- Carries a survey camera on rubber dampers inside a drone, and comes out together with it.
- Datum: centre of the tray; x fore and aft.
- Payload, on top: 3 kg, body 120 mm along x by 116 mm, four M4 threads on a 100 mm square. A 56 mm lens hangs down through the middle.
- Dampers, below: four M4 studs at x ±70, y ±40, 10 mm long. Their nuts are undone from above with the payload in place.
- The tray is lowered through an opening 124 mm wide across y.
- Worst load: 4 g, up or down.
- Vibration from a petrol engine; −20 to 45 °C.
- 60 a year.

At 4 g the payload pulls with 3 × 4 × 9.81 = 118 N, or 29 N at each corner. From a payload screw to the nearest damper is 22 mm, so the tray bends with 0.66 N m. Across an 18 mm strip less its 4.5 mm hole, 2 mm thick, that gives 73 MPa. Aluminium 6061-T6 bears this easily; 2 mm sheet is enough, and a flat plate needs only laser cutting, deburring and anodising.

The plate is 158 × 116 mm: 4 mm clear of the opening on each side, and long enough to bring the damper studs 10 mm beyond the payload's ends. A spanner therefore reaches the nuts with the camera mounted.

A 116 × 80 mm window passes the lens and takes out metal that carries nothing. Its 16 mm corners keep the frame strong where both rows of holes come close. All eight holes are 4.5 mm, which lets the studs and screws find their places.

CAD program (build123d, mm):

```python
"""Payload tray."""

from build123d import *

def plate(outline, thickness):
    with BuildPart() as flat:
        extrude(outline, thickness, dir=(0, 0, 1))
    return flat.part


PAYLOAD_HOLES = 100
DAMPER_GRID = (140, 80)
TRAY = 2


def grid(a, b):
    return [(i * a / 2, j * b / 2) for i in (-1, 1) for j in (-1, 1)]


with BuildSketch() as outline:
    RectangleRounded(DAMPER_GRID[0] + 18, PAYLOAD_HOLES + 16, 10)
    RectangleRounded(116, 80, 16, mode=Mode.SUBTRACT)
    with Locations(*grid(*DAMPER_GRID), *grid(PAYLOAD_HOLES, PAYLOAD_HOLES)):  # payload face: four M4 on a 100 square
        Circle(2.25, mode=Mode.SUBTRACT)

result = plate(outline.sketch, TRAY)
```
